At the top of the robot's mast, one piece ties four posts together and carries the camera's pan drive. A housing stands on it and the camera hangs below; allow 12 kg in all. The datum is the pan axis.

The posts are 14 mm thick, at (±130, 100) and (±110, -130). Three end under the piece, with M6 threads in their ends. The one at (-110, -130) passes through and is gripped by a block of 32 x 48 mm, which will be welded on top. The block's short side points outward at 225°, with its middle 2 mm beyond the post.

The housing's foot is 152 mm across its ribs, with four M6 threads on a 128 mm circle, the first on x. The drive's flange has four 4.5 mm holes on a 74 mm circle, at 45°. Its 40 mm shaft turns in a seal of 52 x 5 mm. Nothing may stand above the piece at the three posts. Outdoor use, 30 a year.

Everything mates with one flat level, so this is a single plate, laser cut from 5 mm 6061. Only the seal's seat is bored, to 52 mm. The plate is as thick as the seal is wide.

A disc of 88 mm radius carries housing and drive. Four arms, 20 mm wide, run out to the posts, with 20 mm fillets where they leave the disc. The longest reaches 82 mm past the disc. A quarter of 12 kg bends it by 30 N x 82 mm, which is 30 MPa.

Three posts have countersunk holes, so the screws' heads lie below the face. A fourth fixed post would strain the plate if its length were off; there the hole is 15 mm, and the post is clamped where it comes to lie. A pad of 36 x 52 mm under the block leaves 2 mm all round for the weld.

The part in CadQuery (millimetres):

```python
"""Mast plate."""

import math
import cadquery as cq

head_sunk = 0.4  # countersunk heads
clearance = {3: 3.4, 4: 4.5, 5: 5.5, 6: 6.6, 8: 9, 10: 11, 16: 17.5}
rear_post = (130, 100)
front_post = (110, -130)
post_d = 14
mast_t = 5
bowl_circle = 128
servo_flange_circle = 74


def polar(r, angle):
    return (r * math.cos(math.radians(angle)), r * math.sin(math.radians(angle)))


def bolt_circle(d, count, start=0):
    return [polar(d / 2, start + 360 * k / count) for k in range(count)]


posts = [(side * x, y) for x, y in (rear_post, front_post) for side in (-1, 1)]
clamp_turn = 225
clamp_post_at = posts[2]
screwed_posts = posts[:2] + posts[3:]
bowl_screws = bolt_circle(bowl_circle, 4)
servo_screws = bolt_circle(servo_flange_circle, 4, 45)
camera_seal = (40, 52, 5)  # on the pan axis: shaft, seat and width

plate = cq.Workplane("XY").circle(88).extrude(mast_t)
for x, y in posts:
    arm = (
        cq.Workplane("XY")
        .center(x * 0.6, y * 0.6)
        .slot2D(0.8 * math.hypot(x, y) + 20, 20, math.degrees(math.atan2(y, x)))
        .extrude(mast_t)
    )
    plate = plate.union(arm)
plate = (
    plate.edges("|Z")
    .filter(lambda e: abs(math.hypot(e.Center().x, e.Center().y) - 88) < 0.01 and abs(e.Center().y) > 1)
    .fillet(20)
)

clamp_pad = (
    cq.Workplane("XY")
    .box(36, 52, mast_t, centered=(True, True, False))
    .edges("|Z")
    .fillet(6)
    .translate((2, 0, 0))
    .rotate((0, 0, 0), (0, 0, 1), clamp_turn)
    .translate((*clamp_post_at, 0))
)

result = (
    plate.union(clamp_pad)
    .faces(">Z")
    .workplane(origin=(0, 0, mast_t))
    # for ISO 10642 heads, which lie a little under the face
    .pushPoints(screwed_posts)
    .cskHole(clearance[6], 2 * (1.12 * 6 + head_sunk), 90)
    .pushPoints([clamp_post_at])
    .hole(post_d + 1)
    .pushPoints(bowl_screws)
    .hole(clearance[6])
    .pushPoints(servo_screws)
    .hole(4)
    .pushPoints([(0, 0)])
    .hole(camera_seal[1])
)
```
